- Carries one wear pad of a gripping jaw, crosswise on the jaw's single plate.
- Datum: the jaw plate's middle plane. The plate is 20 mm thick and made of weldable structural steel. Its inner edge has a notch for the bar, 46.4 mm wide and 20 deep.
- Pad: 140 mm long, 32 wide and 8 thick, centred on the datum, held by two M6 countersunk screws 90 mm apart. The screws are 20 mm long.
- The pipe presses on the pad's whole length.
- Load: up to 8 kN on one pad, square to its face.
- The pads are changed when worn; the bar stays for the life of the jaw.
- Scale and knocks from pipes.
- 12 a year.

The pad is far longer than the jaw plate is thick, so 60 mm hangs out on each side. The bar backs it over its full 140 mm. Of 8 kN, 3.4 kN presses on each overhang, 30 mm out on average: 103 Nm. A section of 46 × 20 mm turns that into 34 MPa, and stays stiff enough for the pad to bear evenly.

Flat bar isn't rolled 46 mm wide, so the part is cut from 20 mm plate of S355, and it welds into the jaw plate. At 46 mm it is 7 mm wider than the pad on each side, so the pad's edges are backed.

Two M6 threads go right through, 90 mm apart. They give the screws all the depth they need, and a broken one can be driven out from behind.

The model, in FreeCAD:

```python
"""Pad bar."""

from math import cos, radians, sin
import FreeCAD as App
import Part
from FreeCAD import Vector

PAD_LENGTH = 140
PAD_HOLES = 90
BAR_WIDTH = 46
BAR_THICK = 20


def polar(origin, radius, angle):
    return origin[0] + radius * cos(radians(angle)), origin[1] + radius * sin(radians(angle))


def circle_of(d, count, start=0):
    return [polar((0, 0), d / 2, start + 360 * k / count) for k in range(count)]


bar = Part.makeBox(PAD_LENGTH, BAR_WIDTH, BAR_THICK, Vector(-PAD_LENGTH / 2, -BAR_WIDTH / 2, -BAR_THICK))
for x, y in circle_of(PAD_HOLES, 2):
    bar = bar.cut(Part.makeCylinder(6 / 2, BAR_THICK + 2, Vector(x, y, -BAR_THICK - 1)))

result = bar
Part.show(result)
```
